Two facing jaws lift filled sacks of 580 × 436 mm from below, off a table of 50 mm rollers at 91 mm pitch. Each jaw hangs on a level shaft and swings outward by 50° to let go. The shaft is 30 mm thick and has a flat 240 mm long, 12 mm outside its axis, with five M8 threads at 45 mm pitch in its middle. The sack's underside lies 375 mm below the axis, and its side about 5 mm outside it. Bearing blocks leave 299 mm of width centred on these threads, down to 34 mm below the shaft's axis. Up to 650 N presses down on one jaw, and the woven sacks tear on any sharp edge. The work is dusty, and 600 jaws are needed a year.

To get under a sack on rollers, the jaw has to be a comb. Six tines, 30 mm wide at 91 mm pitch, pass the 41 mm gaps with 5.5 mm on either side. They reach 170 mm in from the plate's outer face.

Plate and tines are one piece of 8 mm stainless steel 304, laser-cut and bent, so there are no welds to crack or catch. The slots end 22 mm above the bend. The press brake therefore folds only 6 × 30 mm of metal, in one stroke.

With the load at the tips, each tine bears 108 N on 170 mm: 18.4 Nm over 320 mm³ is 58 MPa. Two tines alone could carry it all at about 170 MPa.

The top is 228 mm wide to lie within the shaft's 240 mm flat and between the bearing blocks, and the plate then widens to 485 mm. Two 104 mm holes save 1 kg. Tips are rounded to 12 mm and edges brushed, for the sacks' sake. Bare stainless has no paint to rub off.

The model, in build123d:

```python
"""Jaw plate. Its outer face lies on z = 0, 20 mm outside the shaft's axis, and y = 0 is level with that axis. In use y points up, and the tines are bent inward, toward +z."""

from typing import NamedTuple
from build123d import *

LEFT = (1, 0, 0)
UP = (0, 0, 1)
PITCH = {3: 0.5, 4: 0.7, 5: 0.8, 6: 1, 8: 1.25, 10: 1.5, 12: 1.75, 16: 2, 20: 2.5, 24: 3}
CLEARANCE = {3: 3.4, 4: 4.5, 5: 5.5, 6: 6.6, 8: 9, 10: 11, 12: 13.5, 16: 17.5, 24: 26}
STOCK = 3  # left on castings wherever they are machined


class Flat(NamedTuple):
    """An oblong machined face, centred on plane."""
    name: str
    plane: Plane
    across: float
    along: float
    radius: float = 10
    high: float = STOCK


class Holes(NamedTuple):
    """Holes below plane; kind is through, blind, reamed, dowel (blind and reamed) or counterbore."""
    plane: Plane
    points: tuple
    d: float
    depth: float
    kind: str = "through"


class Taps(NamedTuple):
    """Tapped holes below plane, drilled three pitches deeper than the thread."""
    plane: Plane
    points: tuple
    m: float
    depth: float
    fine: float = 0

    @property
    def pitch(self):
        return self.fine or PITCH[self.m]


class Bolts(NamedTuple):
    """A screwed joint: plane is the tapped face and looks toward the heads, grip is what they clamp under their washers."""
    plane: Plane
    points: tuple
    m: int
    grip: float
    length: int
    kind: str = "ISO4762"
    washer: float = 0

    def tapped(self, depth=None):
        return Taps(self.plane, self.points, self.m, depth or self.length - self.grip - self.washer + 2 * PITCH[self.m])

    def clear(self, plane=None, sunk=0):
        return Holes((plane or self.plane).offset(self.grip + sunk), self.points, CLEARANCE[self.m], self.grip + sunk)


SIDE_RAIL = 510
JAW_FLAT = Flat("plate seat", Plane((12, 0, 0), UP, LEFT), 240, 44)
JAW_PLATE, JAW_BEND, JAW_DEEP, TINE_LONG = 8, 15, 383, 170
JAW_BOLTS = Bolts(JAW_FLAT.plane, tuple((y, 0) for y in (-90, -45, 0, 45, 90)), 8, JAW_PLATE, 20, "ISO7380")
TINES, TINE_WIDE, TINE_PITCH, TINE_ARCH = 6, 30, 91, 338
JAW_HEAD, JAW_NECK, JAW_HIP = 16, (114, 22), 260  # above the shaft; half width and depth of the neck; depth of the widest place
JAW_WINDOW = (117, 233, 104)  # from the middle, below the shaft, diameter


def outline(points):
    """A face through points (x, y) or (x, y, corner radius), looking up."""
    if sum(a[0] * b[1] - b[0] * a[1] for a, b in zip(points, [*points[1:], points[0]])) < 0:
        points = points[::-1]
    face = Face(Wire.make_polygon([p[:2] for p in points]))
    for x, y, radius in (p for p in points if len(p) == 3):
        face = face.fillet_2d(radius, [face.vertices().sort_by_distance((x, y, 0))[0]])
    return face


def disc(d, x=0, y=0):
    return Pos(x, y) * Face(Wire.make_circle(d / 2))


def pad(face, z0, z1, plane=Plane.XY, taper=0, mode=Mode.ADD):
    """Extrudes face from z0 to z1 along the plane's normal."""
    start = plane.offset(z0) * face
    return extrude(start if z1 > z0 else -start, abs(z1 - z0), taper=taper, mode=mode)


def jaw_outline(reach):
    """A jaw plate seen flat, the shaft at the origin and the tine tips reach below it."""
    hip, (neck, shoulder), (x, y, window) = ((TINES - 1) * TINE_PITCH + TINE_WIDE) / 2, JAW_NECK, JAW_WINDOW
    comb = []
    for k in range(TINES):
        left, right = -hip + k * TINE_PITCH, -hip + k * TINE_PITCH + TINE_WIDE
        comb += [(left, -TINE_ARCH, 25), (left, -reach, 12), (right, -reach, 12), (right, -TINE_ARCH, 25)]
    edge = [(hip, -JAW_HIP, 20), (neck, -shoulder, 20), (neck, JAW_HEAD, 5), (-neck, JAW_HEAD, 5), (-neck, -shoulder, 20), (-hip, -JAW_HIP, 20)]
    holes = [disc(window, side * x, -y) for side in (1, -1)] + [disc(CLEARANCE[JAW_BOLTS.m], *point) for point in JAW_BOLTS.points]
    return (outline(edge + comb[1:-1]) - holes).face()


bent = [(JAW_HEAD, 0), (-JAW_DEEP, 0, JAW_BEND + JAW_PLATE), (-JAW_DEEP, TINE_LONG), (JAW_PLATE - JAW_DEEP, TINE_LONG),
        (JAW_PLATE - JAW_DEEP, JAW_PLATE, JAW_BEND), (JAW_HEAD, JAW_PLATE)]
with BuildPart() as jaw:
    pad(outline(bent), -SIDE_RAIL / 2, SIDE_RAIL / 2, Plane.YZ)
    pad(jaw_outline(JAW_DEEP + TINE_LONG), 0, TINE_LONG, mode=Mode.INTERSECT)
    fillet(jaw.edges().group_by(Axis.Z)[-1].filter_by(Axis.Y), 12)

result = jaw.part
```
